Your plate closes the top of a quadcopter's body and carries its battery. Axes: x left, y aft, origin midway between the rotors.

It lies on eight standoffs and takes M3 screws from above at (±15.7, -85.5), (±12, ±36) and (±9.5, 98). Two camera plates, 2.5 mm thick at x ±10.75, put tabs into it from y -86.4 to -80.1. Ahead of y -94.4 they rise to its full height.

The battery is 44 wide, 149 long and weighs 650 g. Allow 50 N for its push on the plate in a full-power climb. A rubber pad 3 mm thick, glued to your plate and notched round the four middle screws, keeps the battery clear of their heads, which stand 1.65 mm high. Two straps, 25 mm wide, go round it and under your plate at y ±53.5, where the loop is 33.6 mm wide inside. A plug of 21 x 10.2 mm must pass up through the plate near y 79, and its leads then rest on a rubber edging 0.8 mm thick. Used outdoors in the dry. Quantity: 20,000 a year.

The longest span is the 72 mm between the middle standoffs. With all 50 N spread over it, the bending is 450 N mm. Beside the windows 15.3 mm of width remains, and at 2 mm thick that is about 44 MPa. So 2 mm of 7075-T6 is enough.

At the straps the plate is under 33 mm wide, so the loops close beneath it without catching its edges. It spreads only round the screws.

The lead slot is 12.4 x 23 mm, so the plug passes before the edging goes on. At least 5 mm of metal remains on either side.

Three windows of 11.5 x 22 mm and two smaller ones lighten the plate under the battery. At this volume I stamp it, then tumble it so that no burr frays the straps, and anodise it black. The camera tabs' slots have 0.25 mm of play.

The model, in build123d:

```python
"""Top plate."""

import math
from build123d import *

M3_CLEAR = 3.2
TOP_T = 2
CHEEK_T = 2.5
NOSE_POST, MID_POST, TAIL_POST = (15.7, -85.5), (12, 36), (9.5, 98)
TOP_EDGE = [(0, -84.5, 11), (8.2, -90, 3), (8.2, -94.3, 0.6), (15, -94.3, 4), (21, -85.5, 6), (16, -78.5, 3), (15.6, -44, 5), (16.6, -35.5, 5), (13.4, -30.5, 3), (13.4, 29.5, 3), (17, 35.5, 4),
            (11.3, 84.5, 3), (16, 89, 2), (13, 104, 3), (8, 106, 2), (5.5, 99, 4), (0, 94.5, 5)]
TOP_WINDOWS = (11.5, 22, 3)
WINDOW_BAR = 5
WINDOW_R = 3
TOP_FRONT_WINDOW = [(0, -78.5, 1.5), (3.7, -74, 2), (3.7, -64, 2), (0, -59.5, 1.5)]
TOP_REAR_WINDOW = [(0, 44, 2), (5.5, 49, 2), (4.5, 58, 2), (0, 62, 1.5)]
LEAD_Y, LEAD_SLOT = 79.2, (12.4, 23, 2.5)  # for the battery leads; the XT90 passes through it
CAMERA_GAP = 19
HEAD_TAB = (-86.4, -80.1)
TAB_PLAY = 0.25
TAB_CORNER = 0.4


def outline(corners):
    """A polygon whose corners (x, y, radius) are rounded."""
    with BuildSketch() as sketch:
        Polygon(*[corner[:2] for corner in corners], align=None)
        for radius in sorted({r for _, _, r in corners if r}):
            fillet([v for v in sketch.vertices() if any(r == radius and math.hypot(v.X - x, v.Y - y) < 1e-6 for x, y, r in corners)], radius)
    return sketch.sketch


def both_sides(corners):
    return corners + [(-x, y, r) for x, y, r in reversed(corners) if x]


def pair(x, y):
    return [(x, y), (-x, y)]


def four(x, y):
    return pair(x, -y) + pair(x, y)


def tab_slot(start, end):
    """The slot for a camera plate's tab."""
    with BuildSketch() as sketch:
        with Locations((0, (start + end) / 2)):
            RectangleRounded(CHEEK_T + TAB_PLAY, end - start + TAB_PLAY, TAB_CORNER)
    return sketch.sketch


def middle_windows(width, length, count):
    """A row of windows along a plate's middle."""
    with BuildSketch() as sketch:
        with GridLocations(0, length + WINDOW_BAR, 1, count):
            RectangleRounded(width, length, WINDOW_R)
    return sketch.sketch


POSTS = pair(*NOSE_POST) + four(*MID_POST) + pair(*TAIL_POST)
CHEEK_X = (CAMERA_GAP + CHEEK_T) / 2

with BuildPart() as plate:
    with BuildSketch():
        add(outline(both_sides(TOP_EDGE)))
        for window in (TOP_FRONT_WINDOW, TOP_REAR_WINDOW):
            add(outline(both_sides(window)), mode=Mode.SUBTRACT)
        with Locations(*pair(CHEEK_X, 0)):
            add(tab_slot(*HEAD_TAB), mode=Mode.SUBTRACT)
        with Locations((0, LEAD_Y)):
            RectangleRounded(*LEAD_SLOT, mode=Mode.SUBTRACT)
        add(middle_windows(*TOP_WINDOWS), mode=Mode.SUBTRACT)
    extrude(amount=TOP_T)
    with Locations(*POSTS):
        Hole(M3_CLEAR / 2)

result = plate.part
```
